At the far end of each digit of an air-driven glove, the bellows must be tied to the cloth over the fingertip. The bellows ends in a closed, thick stub, 11.8 mm across and 4.7 mm long, with its axis 11.5 mm above the cloth; the last fold, 17 mm across at rest and 18 mm under pressure, and so 3 and 2.5 mm above the cloth, stops 3.25 mm short of the station where this part stands. It pushes toward the fingertip with 18 N under pressure and pulls back with 6.8 N under suction. The cloth runs 13.6 mm beyond the station and is 22.5 mm wide before it rounds off; on the thumb it is 15.6 and 26 mm. Sewing comes first, bonding of the bellows later. Five to a glove, 100,000 a year.

A blind cup takes the stub. It is 11.9 mm wide, which leaves a thin film for glue, and its mouth is flared to guide the soft end in. The 5 mm depth leaves 0.3 mm behind the stub. The bond covers about π x 11.8 x 4.7 = 174 mm², so 18 N loads it with only 0.1 MPa.

The cup's ring is 6.5 mm long and stands on a 2.2 mm sole. Because the push tips it toward the fingertip, the sole reaches 9.5 mm that way, within the cloth's 13.6 mm, with two gussets on it. The other end runs 7 mm back under the folds; at 2.2 mm thick it clears them even when they are swollen. Stitches through six 1.4 mm holes hold both ends down.

ABS is moulded in two halves along the bore, with one slide for the needle holes.

The model, in CadQuery:

```python
"""Tip cap."""

import math
import cadquery as cq

BELLOWS_Z = 11.5
NECK_D = 11.8
HOLDER_L, HOLDER_AF, WAIST_W, FOOT_W, FOOT_T = 6.5, 16.4, 14.4, 16.4, 3.5
CAP_D = NECK_D + 0.1
NEEDLE_D = 1.4
TOE, HEEL_L, END_SOLE, GUSSET, END_CORE = 9.5, 7, (13, 2.2), (1.3, 6), (10, 1.4)  # the sole: reach to either side, width and thickness; its ribs; the slot over it
END_STITCHES = [(x, y) for x in (-5.1, 5.1, 7.7) for y in (-3.4, 3.4)]  # on both sides of the ring
END_WALL = 1.5
DRAFT = 0.6


def tan(degrees):
    return math.tan(math.radians(degrees))


def both_sides(side):
    return [*side, *[(-y, z) for y, z in side[::-1]]]


def drafted(side, reach):
    """A symmetrical (y, z) outline drawn out along x, with draft on all its sides."""
    start = cq.Wire.makePolygon([cq.Vector(0, y, z) for y, z in both_sides(side)], close=True)
    end = start.offset2D(-abs(reach) * tan(DRAFT), "intersection")[0].moved(cq.Location((reach, 0, 0)))
    return cq.Workplane(obj=cq.Solid.makeLoft([start, end], True))


def ring_side():
    """One side of the faceted ring, from its waist up."""
    a, b = HOLDER_AF / 2, HOLDER_AF / 2 * tan(22.5)
    return [(WAIST_W / 2, FOOT_T), (WAIST_W / 2, BELLOWS_Z - b - a + WAIST_W / 2), (a, BELLOWS_Z - b), (a, BELLOWS_Z + b), (b, BELLOWS_Z + a)]


def end_piece():
    """A whole ring on a sole that is sewn down on both sides of it, before the bellows go in. The toe points out, away from the folds, and has two gussets; the heel lies under the folds."""
    (width, thick), (rib_t, rib_h), half = END_SOLE, GUSSET, HOLDER_L / 2

    # the toe, with its gussets sloping down to the tip
    toe = drafted([(width / 2, 0), (width / 2, rib_h), (width / 2 - rib_t, rib_h), (width / 2 - rib_t, thick)], TOE)
    middle, drop = rib_h - 0.2, rib_h - thick - 0.6
    slope = (
        cq.Workplane("XZ")
        .polyline([(2 * half - TOE, middle + drop), (TOE, middle - drop), (TOE, middle + drop)])
        .close()
        .extrude(width, both=True)
    )
    end = toe.cut(slope)

    # the ring, slotted over the sole
    for reach in (-half, half):
        grow = 2 * half * tan(DRAFT)
        slot = (
            cq.Workplane("YZ", origin=(0, 0, thick + 0.2 + END_CORE[1] / 2))
            .slot2D(*END_CORE)
            .workplane(offset=reach)
            .slot2D(END_CORE[0] + grow, END_CORE[1] + grow)
            .loft(ruled=True)
        )
        ring = drafted([(FOOT_W / 2, 0), (FOOT_W / 2, FOOT_T), *ring_side()], reach)
        end = end.union(ring.cut(slot))

    # the heel and the stitch holes
    end = end.union(drafted([(width / 2, 0), (width / 2, thick)], -HEEL_L))
    stitches = cq.Workplane("XY").pushPoints(END_STITCHES).circle(NEEDLE_D / 2).extrude(thick)
    return end.cut(stitches)


r, half = CAP_D / 2, HOLDER_L / 2
socket = (
    cq.Workplane("XZ", origin=(0, 0, BELLOWS_Z))
    .polyline([(-half, 0), (-half, r + 0.3), (0.3 - half, r + 0.05), (half - END_WALL, r), (half - END_WALL, 0)])
    .close()
    .revolve(360, (0, 0, 0), (1, 0, 0))
)
cap = end_piece().cut(socket)

result = cap
```
